- Spaces a swinging finger lever from the plate beside it in a robot's gripper, one on each side of the lever, and keeps the pivot pin from working out.
- Pin: hardened, 10 mm, plain. It stands still in the plates.
- Lever: steel or aluminium, 15 mm thick and at least 20 mm wide round the pin, with a bore of 10.03 mm. It lies midway between two plates that are 42 mm apart.
- The next pivot, with sleeves of its own, is 29.5 mm away.
- A payload held sideways tilts each lever with up to 21 N m, and pushes it along the pin with up to 74 N.
- Slow swings of about 60°, with little grease and some grit.
- The pin must come out with hand tools.
- 320 a year.

Between lever and plate there are 13.5 mm. The sleeve is 13.3 mm long, so each side keeps 0.2 mm of play and the lever swings freely without wobbling.

It is a thrust face first, so I use phosphor bronze, which runs on steel or aluminium with little grease. At 18 mm outside it stays on the lever's 20 mm eye. The tilt of 21 N m goes into the pin: the lever's bore has 0.03 mm of play there and stops at about 0.1°, while the sleeves' faces, 17 mm across inside their chamfers, would let it lean 1.3° before both touched. That leaves a sleeve the push of 74 N along the pin; on the ring's 130 mm² that is 0.6 MPa, which bronze stands easily at such slow swings.

The bore of 10.1 mm slides over the pin. A radial M4 thread halfway along takes a set screw 4 mm long, which grips the pin and sits level with the 4 mm wall. Loosen the screws in both of a pin's sleeves and the pin can be driven out; for the two inner pins, the camera's housing comes off the upper plate first.

Each sleeve is turned and parted from bar, then drilled and tapped once.

CAD program (CadQuery, mm):

```python
"""Pivot sleeve. A thrust collar; its set screw keeps the pivot pin in the plates."""

import cadquery as cq

FRAME_HALF = 21
LINK_HALF = 7.5

# The collar, with a lead-in chamfer on each edge, the bore's too
part = (
    cq.Workplane("XY", origin=(0, 0, LINK_HALF + 0.2))
    .circle(18 / 2)
    .circle(10.1 / 2)
    .extrude(FRAME_HALF - LINK_HALF - 0.2)
    .faces("|Z")
    .edges()
    .chamfer(0.5)
)

# Threaded hole for the M4 set screw, 6 deep from the outside, at 45 degrees
screw_hole = (
    cq.Workplane("YZ", origin=(18 / 2, 0, (LINK_HALF + FRAME_HALF) / 2))
    .circle(4 / 2)
    .extrude(-6)
    .rotate((0, 0, 0), (0, 0, 1), 45)
)

result = part.cut(screw_hole)
```
